A robot's carriage slides down two guide rods and lands on this stop. The setter moves it along one rod to suit each mould, with a hex key.

- Datum: the rod's axis, and the plane on which the carriage lands.
- The rod is 20 mm in diameter, ground and chromed.
- The carriage's shock absorber, with a tip 12 mm across, lands at x = 19.5, y = 42 mm.
- Peak landing force: 500 N downward, every cycle. The stop must not creep.
- At its lowest the carriage has a 49 mm bearing tower round the same rod, only 3 mm above the landing plane.
- A side panel's edge stands at x = −34.5 mm.
- Volume: 300 a year.

The landing point lies 46 mm from the rod's axis, so each blow tries to tilt the stop. A slit clamp can't rely on that tilt to hold it. Over its 12 mm height the tilt presses the bore on the rod with 500 × 46 / 12 = 1,900 N at both edges. To hold the load by that alone takes a friction of 500 / (2 × 1,900) = 0.13, and a greased rod gives only about 0.1. So the screw must hold it. Tightened to 5 N·m, an M5 pulls with about 5,000 N and presses each half of the bore on the rod at least as hard. That holds 2 × 0.1 × 5,000 = 1,000 N, twice the load.

The bearing tower leaves only 3 mm above the landing plane, so the top is flat, with no boss. An arm tapers toward the landing point, and keeps at least 9 mm from its centre to the edge for the 6 mm radius tip.

The slit is 2 mm wide and points away from the arm. An M5 screw crosses it 17 mm from the rod's axis, and the body ends at x = −25, 9.5 mm short of the panel.

It is milled from 6061-T6 plate, bored, then slit from the side.

The model, in build123d:

```python
"""Lift stop. The origin lies on the rod's axis, in the underside; the carriage lands on the plane z = 12."""

from build123d import *

ROD_D = 20
ROD_X = 87.5
CLAMP_T = 12
PINCH_X = 17
PINCH_W = 22
LOWER_ABSORBER = (-68, 42)
CLEAR = {3: 3.4, 4: 4.5, 5: 5.5, 6: 6.6, 8: 9, 10: 11}
X = Vector(1, 0, 0)
Y = Vector(0, 1, 0)
Z = Vector(0, 0, 1)
UP, CUT = (Align.CENTER, Align.CENTER, Align.MIN), Mode.SUBTRACT


def at(x=0, y=0, z=0, way=Z, x_dir=None):
    """A place whose z axis points along way."""
    return Plane((x, y, z), x_dir=x_dir or (Y if abs(way.X) > 0.9 else X), z_dir=way).location


def block(x0, x1, y0, y1, z0, z1, mode=Mode.ADD):
    with Locations(((x0 + x1) / 2, (y0 + y1) / 2, (z0 + z1) / 2)):
        Box(abs(x1 - x0), abs(y1 - y0), abs(z1 - z0), mode=mode)


def boss(d, length, way, *points, mode=Mode.ADD):
    with Locations(*[at(*p, way=way) for p in points]):
        Cylinder(d / 2, length, align=UP, mode=mode)


def drill(d, depth, way, *points):
    boss(d, depth, way, *points, mode=CUT)


def sink(d, outer, way, *points):
    with Locations(*[at(*p, way=way) for p in points]):
        Cone(outer / 2, d / 2, (outer - d) / 2, align=UP, mode=CUT)


def seat(d, depth, way, *points):
    """A reamed or bored hole with its lead-in."""
    drill(d, depth, way, *points)
    sink(d, d + 1, way, *points)


def outline(*points, plane=Plane.XY):
    """A face through corners (u, v) or rounded corners (u, v, radius)."""
    if sum(p[0] * q[1] - p[1] * q[0] for p, q in zip(points, points[1:] + points[:1])) < 0:
        points = points[::-1]
    with BuildSketch(plane) as face:
        Polygon(*[p[:2] for p in points], align=None)
        for u, v, radius in (p for p in points if len(p) == 3):
            fillet(face.vertices().sort_by_distance((u, v, 0))[0], radius)
    return face.sketch


def rod_clamp(x, s):
    """A slit bore for a guide rod, pinched by an M5 screw on the side s."""
    seat(ROD_D, CLAMP_T, Z, (x, 0))
    drill(5, PINCH_W, Y, (x + s * PINCH_X, -PINCH_W / 2, CLAMP_T / 2))
    drill(CLEAR[5], PINCH_W / 2, Y, (x + s * PINCH_X, -PINCH_W / 2, CLAMP_T / 2))
    block(x, x + s * 30, -1, 1, 0, CLAMP_T, CUT)


x, y, half = LOWER_ABSORBER[0] + ROD_X, LOWER_ABSORBER[1], PINCH_W / 2
with BuildPart() as stop:
    extrude(outline((-PINCH_X - 8, -half, 2), (-10, -half, 5), (-5, -16, 6), (15, -16, 12), (x + 13, y + 11, 9), (x - 9, y + 11, 10), (-9, half, 5),
                    (-PINCH_X - 8, half, 2)), amount=CLAMP_T)
    rod_clamp(0, -1)

result = stop.part
```
